- Insulates and holds three welding terminals in a module of a robot tool changer: 460 V, 200 A, the middle one earth.
- Datum: middle contact's axis, on the insulated back sheet; z towards the front.
- Contacts at (−9, −38), (0, 0) and (9, 38) mm. Each has a 23 mm body down to z 21.5 and a 17 mm neck, which screws onto its terminal at z 16.5.
- Terminals: 18 x 35 mm with round ends, 16.5 high, contact axis 15 mm from one end, cable at the other. They must not turn when a contact is tightened, and are fitted from the back.
- Cables leave at −y: two up to 12.7 mm thick, and a bare 6 mm earth link to a lug at x 8, whose 8.2 mm barrel reaches into the block as far as y −49.5. Link and barrel are held at least 5 mm above the sheet.
- Housing: a room 62 mm wide up to z 26.5, from a wall at y 62.2 to the open cable window at y −77, then an opening of 56 x 113 mm with 16 mm corners up to a plate at z 33.5.
- Contact force: up to 64 N each, backwards.
- 500 a year.

The three terminals need walls between them, a hold against turning, and separate ways out for their cables. One block of phenolic laminate does all of it, milled from two sides.

From the back, each terminal drops into a pocket of its own shape with 0.3 mm of play, so tightening a contact cannot turn it. The pockets are 16.6 mm deep, and the back sheet shuts the terminals in and takes the contact force. From the front, 23.3 mm holes take the contact bodies. A 4.7 mm shelf with 17.3 mm holes is left for the necks.

The cables must pass the terminals nearer the exit. The middle and far terminals are therefore turned 20°, and their ways swing aside before running straight out. The ways are 13 mm wide for the cables and 9 mm for the earth link. The thinnest wall, about 2 mm, lies between the earth terminal and the far cable.

The wall between the near live terminal and the bare earth link is 3.35 mm, and its back edge lies unsealed on the sheet. With 460 V between phases, a star-earthed supply has 266 V to earth, for which phenolic in workshop dirt needs about 4.2 mm of surface. The path runs 3.35 mm under the wall and then at least 5 mm up to the link or the lug's barrel: over 8 mm, which is enough. The link must be fitted without slack, for if it sagged onto the sheet, little more than the 3.35 mm would be left. The block's shortest bare path is then the 6.65 mm across its front face, from a live contact's hole to the earthed housing.

The outline steps in at the front, so the block locates in both parts of the housing.

CAD program (FreeCAD, mm):

```python
"""Tool barrier. The brief's datum lies at (47, 0, -34) here; the axes point the same way."""

import math
import FreeCAD as App
import Part
from FreeCAD import Vector

Z = Vector(0, 0, 1)
MASTER, TOOL = 1, -1  # the hand of a module


def both(size, middle=0):
    return middle - size, middle + size


def rise(length, angle):
    """What a slope gains sideways along a length."""
    return length * math.tan(math.radians(angle))


ROOM_CORNER = 6.5
WELD_LENGTH = 154
WELD_COVER = 8
WELD_DEPTH = {MASTER: 52, TOOL: 44}
WELD_X, WELD_PITCH, WELD_STAGGER = 47, 38, 9
PLATE_THICK = 6
PLATE_TOP = {MASTER: -6, TOOL: 5.5}
BARRIER, BARRIER_BOSS, BOSS_CORNER, WELD_WALL = (61.6, 124), (55.6, 112.6), 16, 7
CABLE_WAYS, CABLE_SLANT, LINER = ((38, 13), (55, 9), (68.5, 13)), 20, 2  # lane, width: two 25 mm2 cores to 12.7 mm, and the earth link between
CONTACT_D = 23
CONTACT_NECK_D = 17
CONTACT_NECK = 5
CONTACT_PLAY = 0.3
CUP_D = 24.6
TERMINAL_WIDTH = 18
TERMINAL_Y = (-15, 20)
TERMINAL_HEIGHT = 16.5
TERMINAL_FLOAT, CONTACT_ROOM, TERMINAL_PLAY = {MASTER: 4, TOOL: 0}, {MASTER: 3.2, TOOL: 0.2}, {MASTER: 0, TOOL: 0.1}


def holes(d, depth, points):
    """Holes from the given mouths."""
    return [Part.makeCylinder(d / 2, depth, Vector(*point), -Z) for point in points]


def slab(xs, ys, zs, corner):
    """A block between the given limits, with its upright corners rounded."""
    low = Vector(*[min(limits) for limits in (xs, ys, zs)])
    block = Part.makeBox(*[abs(b - a) for a, b in (xs, ys, zs)], low)
    upright = [e for e in block.Edges if abs(e.Vertexes[0].Z - e.Vertexes[1].Z) > 0.001]
    return block.makeFillet(corner, upright)


def slot(a, b, width):
    """A level face with round ends centred on a and b."""
    along = (b - a).normalize() * (width / 2)
    side = Vector(-along.y, along.x, 0)
    edges = [
        Part.LineSegment(a - side, b - side).toShape(),
        Part.Arc(b - side, b + along, b + side).toShape(),
        Part.LineSegment(b + side, a + side).toShape(),
        Part.Arc(a + side, a - along, a - side).toShape(),
    ]
    return Part.Face(Part.Wire(edges))


WELD_END = WELD_LENGTH / 2
PLATE_SEAT = {hand: top - PLATE_THICK for hand, top in PLATE_TOP.items()}
WELD_BACK = {hand: WELD_COVER - depth for hand, depth in WELD_DEPTH.items()}
LINER_TOP = {hand: back + LINER for hand, back in WELD_BACK.items()}
TERMINAL_TOP = {hand: top + TERMINAL_FLOAT[hand] + TERMINAL_HEIGHT for hand, top in LINER_TOP.items()}
TERMINAL_SHOULDER = {hand: top + TERMINAL_PLAY[hand] for hand, top in TERMINAL_TOP.items()}
CONTACT_BODY_D = {MASTER: CUP_D, TOOL: CONTACT_D}


def weld_contacts(hand, z=0):
    """From the cable window inward; the middle one is earth."""
    return [(WELD_X + k * WELD_STAGGER, -hand * k * WELD_PITCH, z) for k in (-1, 0, 1)]


def terminal_places(hand, z):
    """Each terminal points along its cable's way."""
    return [
        App.Placement(Vector(*point), App.Rotation(Z, 90 * (1 - hand) - hand * CABLE_SLANT * bool(k)))
        for k, point in enumerate(weld_contacts(hand, z))
    ]


def cable_ways(hand, z):
    """From each terminal, past the ones in front of it, to the window."""
    ways = []
    for (lane, _), (x, y, _) in zip(CABLE_WAYS, weld_contacts(hand)):
        bend = [Vector(lane, y + hand * (lane - x) / rise(1, CABLE_SLANT), z)] * (lane > x)
        ways.append([Vector(x, y, z), *bend, Vector(lane, hand * WELD_END, z)])
    return ways


def terminal_outline(play=0):
    reach = (TERMINAL_Y[1] - TERMINAL_Y[0] - TERMINAL_WIDTH) / 2
    low, high = both(reach, sum(TERMINAL_Y) / 2)
    return slot(Vector(0, low, 0), Vector(0, high, 0), TERMINAL_WIDTH + play)


hand = TOOL

seat, back, shoulder = PLATE_SEAT[hand], LINER_TOP[hand], TERMINAL_SHOULDER[hand]
block = slab(both(BARRIER[0] / 2, WELD_X), both(BARRIER[1] / 2), (back, seat - WELD_WALL), ROOM_CORNER)
boss = slab(both(BARRIER_BOSS[0] / 2, WELD_X), both(BARRIER_BOSS[1] / 2), (back, seat), BOSS_CORNER)
block = block.fuse(boss).removeSplitter()

contact_holes = holes(CONTACT_BODY_D[hand] + CONTACT_PLAY, seat - TERMINAL_TOP[hand] - CONTACT_NECK + CONTACT_ROOM[hand], weld_contacts(hand, seat))
neck_holes = holes(CONTACT_NECK_D + CONTACT_PLAY, seat - shoulder, weld_contacts(hand, seat))
for hole in contact_holes + neck_holes:
    block = block.cut(hole)

outline = terminal_outline(CONTACT_PLAY)
faces = [outline.transformed(place.toMatrix()) for place in terminal_places(hand, back)]
for points, (_, width) in zip(cable_ways(hand, back), CABLE_WAYS):
    for a, b in zip(points, points[1:]):
        faces.append(slot(a, b, width))
pockets = [face.extrude(Z * (shoulder - back)) for face in faces]
room = pockets[0].multiFuse(pockets[1:]).removeSplitter()

result = block.cut(room).removeSplitter()
Part.show(result)
```
